- Job: cut the stems of lawn weeds just above the soil, as the rotating blade of a mower's weeding arm.
- Drive: 8,000 rpm in one direction, clockwise seen from above, at most 0.025 N m.
- Hub: 13 mm across, with a slot 8.2 mm wide and 1 mm deep across its lower face, and an M3 thread in the middle. The screw enters from below.
- Guard: a fixed ring with a 37 mm bore surrounds the blade.
- Surroundings: wet leaves, sand and now and then a small stone.
- Service: changed with one hand tool.
- Number: 50 a year, apart from spares.

The blade must cut close to the ground and keep its edge in sandy soil.

Sand dulls a soft edge, and wet leaves rust a plain one. Stainless 420 can be hardened, here to 52 HRC, and resists both. The blank is laser cut from 1 mm sheet, hardened, then ground.

It is a straight bar with two wings, 34 mm from tip to tip, which leaves 1.5 mm to the guard. At 8,000 rpm the tips run at 14 m/s. Two equal wings keep it in balance.

The bar is 8 mm wide and drops into the hub's slot. The slot carries the torque, so the single M3 screw through the 3.4 mm hole only has to hold the blade up.

Each wing is ground at 25° on its leading side, from 1 mm outside the hub to the tip. The bevel faces up, which puts the edge on the lower face, nearest the soil. The middle stays at full thickness in its slot.

The model, in CadQuery:

```python
"""Cutter blade."""

import math
import cadquery as cq

CUTTER_D = 34
BLADE_W = 8
BLADE_T = 1
BEVEL = 25
CUTTER_HUB = (13, 12)
CLEAR = {2.2: 2.6, 2.5: 2.9, 2.9: 3.4, 3: 3.4, 3.5: 4, 4: 4.5, 4.2: 4.8, 5: 5.5}

run = BLADE_T / math.tan(math.radians(BEVEL))
blade = (
    cq.Workplane("XY")
    .circle(CUTTER_D / 2)
    .circle(CLEAR[3] / 2)
    .extrude(BLADE_T)
    .intersect(cq.Workplane("XY").box(CUTTER_D + 2, BLADE_W, BLADE_T, centered=(True, True, False)))
)
bevel = (
    cq.Workplane("YZ", origin=(CUTTER_HUB[0] / 2 + 1, 0, 0))
    .polyline([(-BLADE_W / 2, 0), (-BLADE_W / 2 + run, BLADE_T), (-BLADE_W / 2, BLADE_T)])
    .close()
    .extrude(CUTTER_D / 2)
)
for turn in (0, 180):  # the leading edge of each wing is ground
    blade = blade.cut(bevel.rotate((0, 0, 0), (0, 0, 1), turn))

result = blade
```
